A finned heat-sink plate closes a window in the floor of a mower's electronics housing. This part seals the joint against a water jet (IPX5).

- Datum: centre of the window, which is 46 × 28 mm with 3 mm corner radii.
- The plate is 72 × 51 mm.
- Four spacers on the plate, Ø6.5 mm, stand at (±30, ±19) mm. Screws run through them into blind holes in the floor.
- The spacers hold the plate 1.0 mm from the floor, and must touch it.
- The plate gets warm, and the outside is wet for long periods.
- It should stay on the plate while that is fitted from below.
- 60,000 a year.

The spacers fix the gap at 1.0 mm, so the seal must be soft enough to let them touch the floor. Closed-cell foam 1.5 mm thick is squeezed by a third, whatever the screw torque. It is cut flat from sheet on a steel-rule die, which costs little. Adhesive on one side keeps it on the plate.

The outline follows the plate, and the opening follows the window, with rounder corners. This gives bands 13 mm wide at the ends and 11.5 mm along the sides.

Round each spacer a 14 mm notch, open to the outside, keeps the foam 3.75 mm clear, so none gets trapped under the spacer. The screws thus lie outside the seal, which is harmless because their holes are blind. The narrowest contact with the floor is between a notch and the window's corner, at 2.8 mm. That is the place to watch in the jet test.

CAD program (build123d, mm):

```python
"""Plate gasket."""

import math
from build123d import *

def oblong(width, depth, radius=0, at=(0, 0)):
    return [(at[0] + i * width / 2, at[1] + j * depth / 2, radius) for i, j in ((1, -1), (1, 1), (-1, 1), (-1, -1))]


def grid(width, depth, at=(0, 0)):
    return [c[:2] for c in oblong(width, depth, 0, at)]


GASKET = 1.5
SINK, SINK_WINDOW, SINK_SCREWS = (72, 51), (46, 28), grid(60, 38)


def edges_of(corners, inset=0.0, z=0.0):
    """Lines and corner arcs of an outline at height z, moved in by inset."""
    spots = [Vector(c[0], c[1], z) for c in corners]
    hand = math.copysign(1, sum(a.cross(b).Z for a, b in zip(spots, spots[1:] + spots[:1])))
    bends = []
    for k, spot in enumerate(spots):
        come, go = (spot - spots[k - 1]).normalized(), (spots[(k + 1) % len(spots)] - spot).normalized()
        turn = math.atan2(come.cross(go).Z, come.dot(go))
        left = Vector(-come.Y - go.Y, come.X + go.X).normalized()
        spot += left * (hand * inset / math.cos(turn / 2))
        radius = max(corners[k][2] - inset * math.copysign(1, turn * hand), 0.3) if corners[k][2:] and corners[k][2] else 0
        lead = radius * abs(math.tan(turn / 2))
        bends.append((spot - come * lead, spot + left * math.copysign(radius / math.cos(turn / 2) - radius, turn), spot + go * lead))
    edges = []
    for (start, middle, end), following in zip(bends, bends[1:] + bends[:1]):
        if (end - start).length > 1e-6:
            edges.append(Edge.make_three_point_arc(start, middle, end))
        edges.append(Edge.make_line(end, following[0]))
    return edges


def sketch(corners, z=0.0, inset=0.0, plane=Plane.XY):
    """An outline as a face, z along the plane's normal."""
    return plane * Face(Wire(edges_of(corners, inset, z)))


def rod(at, d, z0, z1):
    """A plain cylinder: a pin, or the hole that a pin leaves."""
    return Solid.make_cylinder(d / 2, abs(z1 - z0), Plane((at[0], at[1], min(z0, z1))))


def cut(solids):
    add(solids, mode=Mode.SUBTRACT)


outer = oblong(*SINK, 12)
inner = oblong(*SINK_WINDOW, 8)
screws = SINK_SCREWS
border = 0.0
thick = GASKET

with BuildPart() as foam:
    extrude(sketch(outer), thick, (0, 0, 1))
    extrude(sketch(inner, 0, border), thick, (0, 0, 1), mode=Mode.SUBTRACT)
    if screws:
        cut([rod(s, 14, -1, 2) for s in screws])

result = foam.part
```
